Hidden under the deck of a quadcopter's body, this piece stops a hatch slider from lifting out and passes its return spring's push to it. Distances run forward from the hatch's edge and down from the deck's top. The slider's stem, 5 mm long and 7 wide, comes through a slot 7.5 mm wide in the 1.8 mm deck, from 1.5 to 6.5 mm forward. It ends 5 mm down, with a 1.7 mm pilot hole up its middle. The spring has a 3.2 mm bore and 4 mm outside diameter; its axis lies 4.3 mm down, and it is fitted between 9 and 23 mm forward, pushing with up to 4.3 N. Everything slides 5 mm forward and back by thumb. Sixty a year are wanted.

The keeper has to be wider than the slot and fixed to the stem, so I make it a small block with a pocket. It is sintered PA12, left unpainted because nobody sees it.

At 12 mm wide it laps the deck by 2.25 mm on each side of the slot. Its top stays 0.25 mm below the deck, so it slides freely when the screw is tight.

The pocket takes the stem with 0.2 mm play all round, which keeps the block from turning. The stem's foot lands on a 1.5 mm floor. A 2.4 mm hole in that floor lets a 2.2 mm tapping screw pass into the pilot.

The front face stands 9 mm forward, where the spring begins. A peg 2.8 mm across and 1.5 long enters the spring's bore and keeps it centred. The wall behind the peg is 2.3 mm thick.

The part in CadQuery (millimetres):

```python
"""Latch keeper. Keeps the latch in its slot and takes the spring"""

import cadquery as cq

WALL = 1.8  # printed shells
PUSH = 0.2
LATCH_PLAY = 0.25
STEM_X, STEM_HALF, STEM_FOOT, KEEPER_X, KEEPER_FOOT = (-6.5, -1.5), 3.5, -5, (-9, 0), -6.5
SPRING_D = 4
SPRING_WIRE = 0.4
SPRING_Z = -4.3


def block(x, y, z):
    """A box between two values on each axis."""
    size = [abs(b - a) for a, b in (x, y, z)]
    return cq.Workplane("XY").box(*size).translate((sum(x) / 2, sum(y) / 2, sum(z) / 2))


SPRING_SEAT = cq.Plane(origin=(KEEPER_X[0], 0, SPRING_Z), xDir=(0, 0, 1), normal=(-1, 0, 0))  # on the keeper's front face; its z points forward, to -x

keeper = block(KEEPER_X, (-STEM_HALF - 2.5, STEM_HALF + 2.5), (KEEPER_FOOT, -WALL - LATCH_PLAY))
keeper = keeper.cut(block((STEM_X[0] - PUSH, STEM_X[1] + PUSH), (-STEM_HALF - PUSH, STEM_HALF + PUSH), (STEM_FOOT, 0)))
keeper = keeper.cut(cq.Workplane("XY", origin=(sum(STEM_X) / 2, 0, KEEPER_FOOT)).circle(2.4 / 2).extrude(3))
keeper = keeper.union(cq.Workplane(SPRING_SEAT).circle(SPRING_D / 2 - 1.5 * SPRING_WIRE).extrude(1.5))

result = keeper
```
